Design the cover for the jaws of a nail nipper. It protects the wash bag from the points and the points from knocks, and keeps the tool shut against its return spring, which opens the jaws with about 240 N mm about the pivot. It goes on from the front and comes off by hand.

The shut head, from the pivot axis, with z = 0 at mid-thickness:
- 12.9 mm wide at 5.5 mm ahead, 12.8 mm at 9 mm, then curving in to 1.2 mm at the points, 28.5 mm ahead.
- Top at z = 2.75, falling at 10° from 10 mm ahead; a hollow lowers it further near the points.
- Underside at z = -2.75, curving down from 15 mm ahead to -3.9 at the points.

Stay ahead of the rivet, whose head reaches 2.7 mm from the pivot. The points must touch nothing. Bathroom use, traces of oil and alcohol. 100,000 a year, as cheap as possible.

The cap has to grip without scratching and give a little, so it is injection-moulded in LDPE with 1 mm walls. Frosted clear, it lets the user see the jaws inside.

Each side wall is 0.1 mm closer than the head. This squeeze holds the cap on, but it doesn't keep the jaws shut. The walls touch the shut head only from 5.5 to 12 mm ahead of the pivot, so they take the 240 N mm at a lever of about 9 mm: some 27 N on each wall. Under that, 6.5 mm of wall, 8.3 mm high and held fast at roof and floor, bows by 27 × 8.3³ / (384 × 200 × 0.54) = 0.37 mm in new LDPE. The squeeze covers only 0.1 mm of this, so the points part by over 1 mm, and further as the plastic creeps. The cap must change to polypropylene with 1.5 mm walls, thickened outward. At a long-term modulus of about 400 MPa these bow by 0.06 mm, and the roof and floor stretch by 0.02 mm a side, which the squeeze covers. Trial mouldings must show that this cap still keeps the jaws shut after some weeks, and that it comes off by hand. There is no bead or undercut, so the cap pulls straight off a tapered core. The price is that the grip eases as the plastic creeps.

The points hang below the head, so the floor can't carry it. Two ledges, 10.6 mm apart, stand 0.2 mm under the head's sides, and the points pass between them. The floor stays 1.2 mm below the points. Inside, the nose is 2 mm ahead of them. The roof falls 6 mm toward the nose and meets the jaws' tops first if the cap is pushed hard.

The model, in FreeCAD:

```python
"""Tip cap."""

import FreeCAD as App
import Part
from FreeCAD import Vector
from math import radians, tan

HEAD_T = 5.5
HEAD_END = (11.5, 6.8)  # where the flat side of the head runs out into the neck
JAW_ROOT = (-9, 6.4)
CAP_MOUTH_X = -5.5
CAP_NOSE_X = -31.5
CAP_NOSE_W = 3.4
CAP_WALL = 1
CAP_GRIP = 0.1  # each side wall is this much closer than the head
CAP_ROOM = 0.2  # above and below the head at the mouth
CAP_EDGE_ROOM = 2.6  # under the head: the floor stays 1.2 clear of the points
CAP_DRAFT = 0.6
CAP_DROP = 6  # of its top at the nose
CAP_EDGE_R = 1.2
CAP_INSIDE_R = 0.3
LEDGE_Y = 5.3  # the drooping points pass between the ledges
LEDGE_T = 0.5
SIDE_SLOPE = (HEAD_END[1] - JAW_ROOT[1]) / (HEAD_END[0] - JAW_ROOT[0])


def head_side(x):
    """Half the width of the head at x."""
    return JAW_ROOT[1] + (x - JAW_ROOT[0]) * SIDE_SLOPE


def line(start, end):
    """A straight edge."""
    return Part.LineSegment(start, end).toShape()


def line_and_arc(start, bend, end):
    """A straight edge from start to bend, and the arc that leads smoothly on to end."""
    tangent = (bend - start).normalize()
    length = (end - bend).Length
    chord = (end - bend).normalize()
    middle = bend + (tangent + chord) * (length / 2 / (1 + tangent.dot(chord)))
    return [line(start, bend), Part.Arc(bend, middle, end).toShape()]


def cap_form(wall):
    """The room inside the cap, or with its wall the outside: an ogive in plan, its top falling toward the nose."""
    wide, nose_x = head_side(CAP_MOUTH_X) - CAP_GRIP + wall, CAP_NOSE_X + CAP_WALL - wall
    nose_w = CAP_NOSE_W / 2 - 0.6 * (CAP_WALL - wall)
    grip_end = (JAW_ROOT[0] - 3, wide + (JAW_ROOT[0] - 3 - CAP_MOUTH_X) * SIDE_SLOPE)
    high, low, slope = HEAD_T / 2 + CAP_ROOM + wall, -HEAD_T / 2 - CAP_EDGE_ROOM - wall, tan(radians(CAP_DRAFT))
    roof_end = (JAW_ROOT[0], high + (JAW_ROOT[0] - CAP_MOUTH_X) * slope)

    z = -2 * high
    left, right = [
        line_and_arc(
            Vector(CAP_MOUTH_X, side * wide, z),
            Vector(grip_end[0], side * grip_end[1], z),
            Vector(nose_x, side * nose_w, z),
        )
        for side in (1, -1)
    ]
    mouth = line(Vector(CAP_MOUTH_X, -wide, z), Vector(CAP_MOUTH_X, wide, z))
    nose = line(Vector(nose_x, nose_w, z), Vector(nose_x, -nose_w, z))
    plan = Part.Face(Part.Wire([mouth] + left + [nose] + right[::-1])).extrude(Vector(0, 0, 4 * high))

    y = -2 * wide
    mouth_top = Vector(CAP_MOUTH_X, y, high)
    nose_top = Vector(nose_x, y, high - CAP_DROP)
    nose_bottom = Vector(nose_x, y, low + (CAP_MOUTH_X - nose_x) * slope)
    mouth_bottom = Vector(CAP_MOUTH_X, y, low)
    edges = line_and_arc(mouth_top, Vector(roof_end[0], y, roof_end[1]), nose_top)
    edges += [line(nose_top, nose_bottom), line(nose_bottom, mouth_bottom), line(mouth_bottom, mouth_top)]
    profile = Part.Face(Part.Wire(edges)).extrude(Vector(0, 4 * wide, 0))

    form = plan.common(profile)
    # the edges round the nose and those that run along the cap
    rounded = [e for e in form.Edges if e.BoundBox.XMax < nose_x + 1 or e.BoundBox.XLength > 0.1]
    return form.makeFillet(CAP_EDGE_R if wall else CAP_INSIDE_R, rounded)


def ledge_section(x, y, z, width, height):
    """A rectangle across the cap, centred on the point."""
    corners = [(-1, -1), (1, -1), (1, 1), (-1, 1), (-1, -1)]
    return Part.makePolygon([Vector(x, y + i * width / 2, z + j * height / 2) for i, j in corners])


def cap_room():
    """The room less a ledge on each side wall, which runs out where the wall turns in."""
    top = -HEAD_T / 2 - CAP_ROOM
    start_x = CAP_MOUTH_X + 1
    room = cap_form(0)
    for side in (1, -1):
        sections = []
        for x in (start_x, CAP_NOSE_X):
            draft = (CAP_MOUTH_X - x) * tan(radians(CAP_DRAFT))
            sections.append(
                ledge_section(
                    x, side * 1.5 * LEDGE_Y, top - LEDGE_T / 2, LEDGE_Y + 2 * draft, LEDGE_T + 2 * draft
                )
            )
        room = room.cut(Part.makeLoft(sections, True, False))

    def is_root(edge):
        mid = edge.CenterOfMass
        return abs(mid.y) > LEDGE_Y and abs(mid.z - top) < 2 * LEDGE_T and mid.x < CAP_MOUTH_X - 1

    return room.makeFillet(CAP_INSIDE_R, [e for e in room.Edges if is_root(e)])


result = cap_form(CAP_WALL).cut(cap_room())
Part.show(result)
```
